This hollow shaft carries the magnet rotor of a small robot joint drive and turns its reducer, at up to 2,360 rpm and 0.4 N m. With the inner face of its 6801 bearing (12 mm bore, 5 mm wide) as zero and the reducer in the plus direction, the magnet ring (17.06 mm bore, to be bonded) lies from 0.3 to 10.3 mm, the reducer's steel input (11.97 mm bore, to be pressed on) starts at 13 mm and is open to 22.5 mm, and an encoder disc (12.06 mm bore, bonded) lies from -5 to -7.4 mm. A tube of 8.5 mm turns slowly inside the shaft and must not touch it; 800 shafts are needed a year.

The bearing's 12 mm and the inner tube's 8.5 mm fix most of the wall. A 9.5 mm bore keeps 0.5 mm clear all round the tube and leaves 1.25 mm of metal. Torque hardly matters: 0.4 N m gives under 2 MPa of shear.

The press fit does matter. At 12.01 mm in an 11.97 mm bore, the reducer's input, a steel ring of 18 mm outside, presses on the shaft with about 48 MPa. At the shaft's bore that makes 48 x 2 x 12² / (12² - 9.5²) = 257 MPa, close to the yield of 6061, so I choose 7075. It is also non-magnetic beside the encoder disc.

The shaft is turned, and the bearing's journal is ground. A shoulder of 14.4 mm, 0.8 mm wide, meets only the bearing's inner ring. Next to it a 17 mm hub, 9.5 mm long, carries the magnets. The front end stops at 20 mm, which gives the reducer's input 7 mm of grip, and chamfers lead both ends in.

The model, in build123d:

```python
"""Rotor shaft small. z = 0 is the seat of the drive's flange; the bearing's inner face, the brief's zero, lies at z = -26, and the reducer toward +z."""

import math
from dataclasses import dataclass
from build123d import *

BEARINGS = {6801: (12, 21, 5), 6804: (20, 32, 7), 6805: (25, 37, 7), 6901: (12, 24, 6), 5903: (17, 30, 18)}
RACE_PRESS = 0.01
LEAD_IN = 0.4


def journal(number):
    """The ground diameter, k5, that carries a bearing's inner ring."""
    return BEARINGS[number][0] + RACE_PRESS


@dataclass(frozen=True)
class Series:
    """What the drives of one length share. Levels are depths under the flange's seat."""
    name: str
    electrics: str
    plate: float
    flange: float
    gear: float
    stack: float
    end_turns: tuple
    web: float
    bearing: int
    hub: float
    tube: float
    cable_bore: float
    spigot: float
    board: float
    board_circle: tuple
    board_screw: tuple
    case_screw: tuple
    headroom: float
    notch: float
    latches: tuple
    plug: tuple
    latch: tuple
    code_disc: float
    code_track: float
    ring_high: float
    head_at: float
    cap_wall: float
    socket_peg: tuple
    leads: tuple
    lead_holes: tuple
    lead_way: float

    face = property(lambda s: s.plate + 1)
    iron = property(lambda s: s.gear + END_GAP + s.end_turns[0])
    bulkhead = property(lambda s: s.iron + s.stack + s.end_turns[1] + END_GAP)
    back = property(lambda s: round(s.bulkhead + s.web, 1))
    boss = property(lambda s: s.back - 1 - BEARINGS[s.bearing][2])
    posts = property(lambda s: s.back + 3.5)
    lid = property(lambda s: s.posts + BOARD + s.headroom)
    length = property(lambda s: s.lid + s.cap_wall)
    shaft = property(lambda s: BEARINGS[s.bearing][0])
    code_face = property(lambda s: s.posts - RISER[2] - HEAD_CHIP - READING_GAP)
    socket_y = property(lambda s: sum(s.socket_peg[1:]) / len(s.socket_peg[1:]))
    boot_front = property(lambda s: s.socket_peg[0] + s.plug[2] + BOOT_SKIN)


BOARD = 1.6
RISER, HEAD_CHIP, READING_GAP = (6.8, 5.6, 0.8), 0.9, 0.4  # the board that lifts an iC-MU, a DFN16 5 x 5, to its working gap over the code disc
BOOT_SKIN = 1
END_GAP = 0.3
SMALL = Series("small", "small", plate=6, flange=3, gear=13, stack=10, end_turns=(2.4, 4.5), web=1.5, bearing=6801, hub=17, tube=8.5, cable_bore=6.5, spigot=12,
               board=46, board_circle=(3, 39, 60), board_screw=(2.5, 12), case_screw=(3, 12), headroom=8.9, notch=24, latches=(13, (-10, 10)),
               plug=(6.9, 7.4, 12.6), latch=(4, 10.6),  # Micro-Fit 2 x 2
               code_disc=30, code_track=11.25, ring_high=1.5, head_at=180, cap_wall=1.5, socket_peg=(14.7, 5.7), leads=(17.2, 120), lead_holes=(2, 0.9), lead_way=6)


def outline(corners):
    """A closed sketch through corners (u, v) or (u, v, radius). Radii that would run into each other share the side between them."""
    points, turns, count = [Vector(c[0], c[1]) for c in corners], [], len(corners)

    def wanted(k):
        before, here, after = (points[j % count] for j in (k - 1, k, k + 1))
        return sum(corners[k % count][2:]) / math.tan(math.radians((before - here).get_angle(after - here)) / 2)

    for k, corner in enumerate(corners):
        here = points[k]
        if len(corner) < 3:
            turns.append((here,))
            continue
        back, on = (points[k - 1] - here).normalized(), (points[(k + 1) % len(points)] - here).normalized()
        half = math.acos(back.dot(on)) / 2
        reach = wanted(k) * min(1, *((math.dist(corner[:2], corners[j % count][:2]) - 0.05) / (wanted(k) + wanted(j)) for j in (k - 1, k + 1)))
        turns.append((here + back * reach, here + (back + on).normalized() * reach * math.tan(half) * (1 / math.sin(half) - 1), here + on * reach))
    with BuildSketch(mode=Mode.PRIVATE) as sketch:
        with BuildLine():
            for k, turn in enumerate(turns):
                Line(turns[k - 1][-1], turn[0])
                if len(turn) == 3:
                    ThreePointArc(*turn)
        make_face()
    return sketch.sketch


def broken(section):
    """A section whose corners (r, z, c) are chamfered by c."""
    out = []
    for k, corner in enumerate(section):
        if len(corner) < 3:
            out.append(corner)
            continue
        for other in (section[k - 1], section[(k + 1) % len(section)]):
            share = corner[2] / math.dist(corner[:2], other[:2])
            out.append(tuple(corner[i] + (other[i] - corner[i]) * share for i in (0, 1)))
    return out


def turned(section, mode=Mode.ADD):
    """Revolves a section of (radius, z) or (radius, z, chamfer) about z."""
    revolve(Plane.XZ * outline(broken(section)), Axis.Z, mode=mode)


def shaft_section(s):
    r, bore, end, hub = journal(s.bearing) / 2, s.tube / 2 + 0.5, -s.back - 1.3, 0.8 - s.boss
    return [(bore, end), (r, end, 0.3), (r, -s.boss), (r + 1.2, -s.boss), (r + 1.2, hub), (s.hub / 2, hub, LEAD_IN),
            (s.hub / 2, -s.iron, LEAD_IN), (r, -s.iron), (r, -6, 0.3), (bore, -6)]


section = shaft_section(SMALL)

with BuildPart() as part:
    turned(section)

result = part.part
```
